400,000 of these wheel centres are needed a year, two per toy robot. Depths run along the axle from the toy's mid-plane. The hub turns on a 7 mm journal of a clutch piece fixed to the axle, but only when the clutch slips, at up to 0.18 N m. That piece has four sprung noses, 90° apart, between depths 37.1 and 41.6; they reach 17.8 mm radius with 30° flanks, and must be lifted 0.7 mm to slip. The gearbox ends at 33.9. Outside, the hub carries a soft tyre of 28 mm radius between depths 35.3 and 43.1, which must not turn on it or slide inward. A cap snaps into its outer end with a bead of 23.95 mm radius, whose outer shoulder lies at 41.45. The cap also runs on the journal, from depth 41.7 to 45, which steadies the wheel and keeps it from sliding inward. A 0.9 m drop must not open the wheel.

The clutch sets the middle of this piece. A ring of 32 notches, with crests at 17.1 mm radius, gives the noses their 0.7 mm lift and keeps 1.1 mm of wall behind each notch. The 7.1 mm bore is 2.7 mm long, and its end stops the clutch piece axially.

The tyre sits on a rim of 25.3 mm radius, 1.3 mm thick. Ten splines, 1.6 mm wide and 0.8 mm high, carry the torque: 0.18 N m at about 25.7 mm is 7 N, or 0.7 N each. A flange of 26.4 mm radius stops it sliding inward.

Six catches, 8 mm wide, overlap the cap's bead by 0.4 mm. Their undersides are formed by blades that pass through six windows in the 1.5 mm web, so the ABS hub is injection moulded with a straight draw and nothing is forced off the core. Thin ribs tie the notch ring to the rim and to the bearing.

The part in build123d (millimetres):

```python
"""Wheel hub."""

import functools
import math
from build123d import *

DRAFT = 0.6                                    # degrees, on bosses and ribs
SLOPE = math.tan(math.radians(DRAFT))
AXLE_Z = 28
TYRE_R = AXLE_Z
TYRE_Z = (35.3, 43.1)
SPLINES = 10
SPLINE_W = 1.6
SPLINE_H = 0.8
RIM_R, RIM_T, HUB_Z, HUB_FLANGE_R, HUB_WEB = 25.3, 1.3, 34.3, 26.4, 1.5
CATCHES, CATCH_W, BEAD = 6, 8, 0.45            # catches in the rim hold the cap's bead
CLUTCH_Z = (37.1, 41.6)
CLUTCH_BEARING = 7
CLUTCH_PLAY = 0.1
NOTCHES = 32
NOTCH_R = 17.1
NOTCH_RAMP = 30
NOTCH_RING_R = 19.1


def rod(start, end, d, d_end=None):
    """A cylinder or cone between two points."""
    start, end = Vector(start), Vector(end)
    place, length = Plane(start, z_dir=end - start), (end - start).length
    return Solid.make_cylinder(d / 2, length, place) if d_end is None else Solid.make_cone(d / 2, d_end / 2, length, place)


def post(tip, root, d, draft=DRAFT):
    """A boss of diameter d at its tip, drafted to its root."""
    return rod(tip, root, d, d + 2 * math.tan(math.radians(draft)) * (Vector(root) - Vector(tip)).length)


def block(xs, ys, zs):
    return Solid.make_box(*(abs(b - a) for a, b in (xs, ys, zs)), Plane([min(v) for v in (xs, ys, zs)]))


def rib(xs, ys, zs, pull=1):
    """A box that holds its size at the first value along the pull (0, 1, 2 for x, y, z), drafted to the second."""
    spans, ends = [xs, ys, zs], []
    a, b = (k for k in range(3) if k != pull)
    for level in spans[pull]:
        more, corners = SLOPE * abs(level - spans[pull][0]), []
        for i, j in ((0, 0), (1, 0), (1, 1), (0, 1)):
            corner = {pull: level, a: sorted(spans[a])[i] + more * (2 * i - 1), b: sorted(spans[b])[j] + more * (2 * j - 1)}
            corners.append([corner[k] for k in range(3)])
        ends.append(Wire.make_polygon(corners))
    return Solid.make_loft(ends, ruled=True)


def side_prism(points, xs):
    """An outline in y and z, drawn along x."""
    return Solid.extrude(Face(Wire.make_polygon([(xs[0], y, z) for y, z in points])), (xs[1] - xs[0], 0, 0))


def turned(points):
    """A solid of revolution about z from (radius, z) corners."""
    return Solid.revolve(Face(Wire.make_polygon([(r, 0, z) for r, z in points])), 360, Axis.Z)


BEAD_Z = TYRE_Z[1] - 1.6                       # where the cap's bead catches under the rim's


def splines(more=0.0):
    spline = rib((RIM_R - 0.5, RIM_R + SPLINE_H + more), (-SPLINE_W / 2 - more, SPLINE_W / 2 + more), (TYRE_Z[1], TYRE_Z[0]), 2)
    return [spline.rotate(Axis.Z, 360 * k / SPLINES) for k in range(SPLINES)]


def catch_windows(more=0.0):
    """The windows in the hub's web through which the undersides of its catches are formed."""
    bore, low, top = RIM_R - RIM_T + 0.05 + more, HUB_Z - 1, BEAD_Z + 0.25 + more
    inner, half, flare = bore - 2.2 - 2 * more, CATCH_W / 2 + 0.1 + more, (top - low) * math.tan(math.radians(3))
    ring = turned([(inner - flare, low), (bore + 0.1, low), (bore, BEAD_Z + more), (bore - BEAD - 0.15, top), (inner, top)])
    window = ring & side_prism([(-half - flare, low), (half + flare, low), (half, top + 0.1), (-half, top + 0.1)], (0, TYRE_R))
    return [window.rotate(Axis.Z, 360 * (k + 0.5) / CATCHES) for k in range(CATCHES)]


NOTCH_HALF = NOTCH_R * math.sin(math.pi / NOTCHES)
NOTCH_ROOT = NOTCH_R * math.cos(math.pi / NOTCHES) + NOTCH_HALF * math.tan(math.radians(NOTCH_RAMP))


def notches(z):
    """The clutch's ring of notches at that level."""
    more = SLOPE * (z - CLUTCH_Z[0])
    return Wire.make_polygon([Vector((NOTCH_R if k % 2 else NOTCH_ROOT) + more, 0, z).rotate(Axis.Z, 180 * k / NOTCHES) for k in range(2 * NOTCHES)])


@functools.cache
def make_wheel_hub():
    """It turns on the clutch spider when the clutch slips."""
    inner, outer = TYRE_Z
    bore, web, top = RIM_R - RIM_T, HUB_Z + HUB_WEB, CLUTCH_Z[1] + 0.2
    hole, thrust = (CLUTCH_BEARING + CLUTCH_PLAY) / 2, CLUTCH_Z[0] - CLUTCH_PLAY
    catch = turned([(bore + 0.3, BEAD_Z - 0.3), (bore + 0.3, outer), (bore - 0.1, outer), (bore - BEAD, outer - 0.8), (bore - BEAD, BEAD_Z - 0.3)]) & block((0, TYRE_R), (-CATCH_W / 2, CATCH_W / 2), TYRE_Z)
    with BuildPart() as hub:
        add(turned([(hole, HUB_Z), (HUB_FLANGE_R, HUB_Z), (HUB_FLANGE_R, inner), (RIM_R + 0.04, inner), (RIM_R - 0.05, outer), (bore + 0.04, outer), (bore - 0.04, web),
                    (hole + 1.5, web), (hole + 1.45, thrust), (hole, thrust)]))
        add(post((0, 0, top), (0, 0, web), 2 * NOTCH_RING_R) - Solid.make_loft([notches(web - 0.5), notches(top + 0.5)], ruled=True))
        with PolarLocations(0, CATCHES):
            add(rib((NOTCH_RING_R - 0.4, bore + 0.5), (-0.45, 0.45), (web + 2.8, web - 0.5), 2))
            add(rib((hole + 1, NOTCH_ROOT + 0.4), (-0.45, 0.45), (thrust - 0.2, web - 0.5), 2))
        with PolarLocations(0, CATCHES, 180 / CATCHES):
            add(catch)
        add(catch_windows(), mode=Mode.SUBTRACT)
        add(splines())
    return hub.part


result = make_wheel_hub()
```
